This link hangs the top of a toy spider's leg from its side frame. The pivots are 29.5 mm apart.

At the frame end is a fixed stud, 3.6 mm across, with two opposite lugs 1.6 mm wide and 5.6 mm over their tips. The lugs' undersides are 2.9 mm above the face that the link lies on, and they point 110° from horizontal. The link works between 15 and 67°.

At the other end it must carry the leg, which lies on the side away from the frame. The leg is 2.7 mm thick, with a 3.8 mm hole and two slots, 6 mm over their ends and 1.9 mm wide. The slots lie along the leg. In use, leg and link stand 54 to 117° apart.

The force is up to 4 N along the link, at under two swings a second, dry. Children join and part it without tools. We need 160,000 a year, and one design should fit every position.

With a stud given at one end and a keyhole at the other, the link needs the opposite of each: a keyhole for the frame and a bayonet stud for the leg.

The keyhole's slots and the stud's lugs both lie along the link. At the frame, that puts release at 110°, 43° past the working range. At the leg, it comes only when leg and link are in line, 54° away at the nearest. Neither can open while walking.

The ends are 2.7 mm thick, which leaves 0.2 mm under the frame's lugs. The blade between them is 2.3 mm thick and 10.4 mm wide in the middle. The leg's middle lies 2.8 mm to the side of the link's, so 4 N also bends the link, by up to 11 N mm. Beside the keyhole's round hole, where 4.2 mm of the width is left, the stress reaches about 3 MPa. That is little for any rigid moulding plastic, so handling decides the material. Polycarbonate is tough enough for 1.6 mm thick lugs that children twist.

It is injection moulded. Two small windows beside the stud let core pins form the undersides of the lugs, with no slides. The outline is symmetrical about its length, so one moulding fits all eight places.

CAD program (FreeCAD, mm):

```python
"""Upper rocker."""

import math

import FreeCAD as App
import Part
from FreeCAD import Vector

DRAFT = 1
FINE_DRAFT = 0.6
PLAY = 0.2  # running play, on diameter and on faces
LEAD = 0.3
UPPER_L = 29.5
LINK_T = 2.7
EYE_R = 4
UPPER_BLADE_T = 2.3
UPPER_W = 10.4
STUD_D, STUD_CORE = 3.6, 1.3
LUG_SPAN, LUG_T = 5.6, 1.6  # the bayonet lugs that keep each link on its stud
LUG_W = 1.6
KEYHOLE_SPAN, KEYHOLE_PLAY = 6, 0.3


def polar(origin, length, angle):
    return origin[0] + length * math.cos(math.radians(angle)), origin[1] + length * math.sin(math.radians(angle))


def boss(d, root, tip, draft=DRAFT):
    """A drafted round boss or cored hole, d across at its tip."""
    height = abs(tip - root)
    grow = height * math.tan(math.radians(draft))
    return Part.makeCone(d / 2 + grow, d / 2, height, Vector(0, 0, root), Vector(0, 0, tip - root))


def bore(d, low, high):
    """A straight through hole with a lead-in at both ends."""
    r = d / 2
    middle = Part.makeCylinder(r, high - low - 2 * LEAD, Vector(0, 0, low + LEAD))
    bottom = Part.makeCone(r + LEAD, r, LEAD, Vector(0, 0, low))
    top = Part.makeCone(r, r + LEAD, LEAD, Vector(0, 0, high - LEAD))
    return middle.multiFuse([bottom, top])


def block(x0, x1, y0, y1, root, tip, draft=DRAFT):
    """A drafted block, x0 to x1 by y0 to y1 at its tip."""
    grow = abs(tip - root) * math.tan(math.radians(draft))
    (x0, x1), (y0, y1) = sorted((x0, x1)), sorted((y0, y1))
    ends = []
    for g, z in ((grow, root), (0, tip)):
        points = [
            Vector(x0 - g, y0 - g, z),
            Vector(x1 + g, y0 - g, z),
            Vector(x1 + g, y1 + g, z),
            Vector(x0 - g, y1 + g, z),
        ]
        ends.append(Part.makePolygon(points + points[:1]))
    return Part.makeLoft(ends, True, True)


def lug_bar(span, width, z, height):
    """Two opposite lugs, or their slots, as one bar with rounded corners."""
    bar = Part.makeBox(span, width, height, Vector(-span / 2, -width / 2, z))
    return bar.makeFillet(0.5, [e for e in bar.Edges if e.BoundBox.ZLength > height / 2])


def lug_windows(face):
    """The two openings through which the mould forms the undersides of a stud's lugs."""
    under = face + LINK_T + PLAY
    core = Part.makeCone((STUD_D - 0.16) / 2, (STUD_D - 0.04) / 2, under)
    return [
        block(s * 0.3, s * (LUG_SPAN / 2 + 0.1), -LUG_W / 2 - 0.1, LUG_W / 2 + 0.1, 0, under, draft=FINE_DRAFT).cut(core)
        for s in (1, -1)
    ]


def lug_stud(piece, face, position):
    """Adds a bayonet stud for one link to a piece that reaches from z = 0 to face."""
    under = face + LINK_T + PLAY
    stud = Part.makeCylinder(STUD_D / 2, under - face, Vector(0, 0, face))
    end = Part.makeCone(STUD_D / 2, (STUD_D - 0.1) / 2, LUG_T, Vector(0, 0, under))
    piece = piece.multiFuse([stud.translated(position), end.translated(position)]).removeSplitter()
    for window in lug_windows(face):
        piece = piece.cut(window.translated(position))
    lugs = lug_bar(LUG_SPAN, LUG_W, under, LUG_T)
    piece = piece.fuse(lugs.translated(position)).removeSplitter()
    return piece.cut(boss(STUD_CORE, under + LUG_T, face + 1).translated(position))


def keyhole(piece, low, high):
    piece = piece.cut(bore(STUD_D + PLAY, low, high))
    return piece.cut(lug_bar(KEYHOLE_SPAN, LUG_W + KEYHOLE_PLAY, low, high - low))


root, tip = polar((0, 0), EYE_R, 100), polar((UPPER_L, 0), EYE_R + 0.3, 82)
root_top, root_bottom = Vector(root[0], root[1], 0), Vector(root[0], -root[1], 0)
tip_top, tip_bottom = Vector(tip[0], tip[1], 0), Vector(tip[0], -tip[1], 0)
outline = Part.Wire([
    Part.Arc(root_bottom, Vector(UPPER_L / 2, -UPPER_W / 2, 0), tip_bottom).toShape(),
    Part.Arc(tip_bottom, Vector(UPPER_L + EYE_R + 0.3, 0, 0), tip_top).toShape(),
    Part.Arc(tip_top, Vector(UPPER_L / 2, UPPER_W / 2, 0), root_top).toShape(),
    Part.Arc(root_top, Vector(-EYE_R, 0, 0), root_bottom).toShape(),
])
rocker = Part.Face(outline).extrude(Vector(0, 0, UPPER_BLADE_T))
for x, r in ((0, EYE_R), (UPPER_L, EYE_R + 0.3)):
    eye = boss(2 * r - 0.3, UPPER_BLADE_T, LINK_T, draft=10)
    rocker = rocker.fuse(eye.translated(Vector(x, 0, 0))).removeSplitter()
rocker = keyhole(rocker, 0, LINK_T)
rocker = lug_stud(rocker, LINK_T, Vector(UPPER_L, 0, 0))

result = rocker.removeSplitter()
Part.show(result)
```
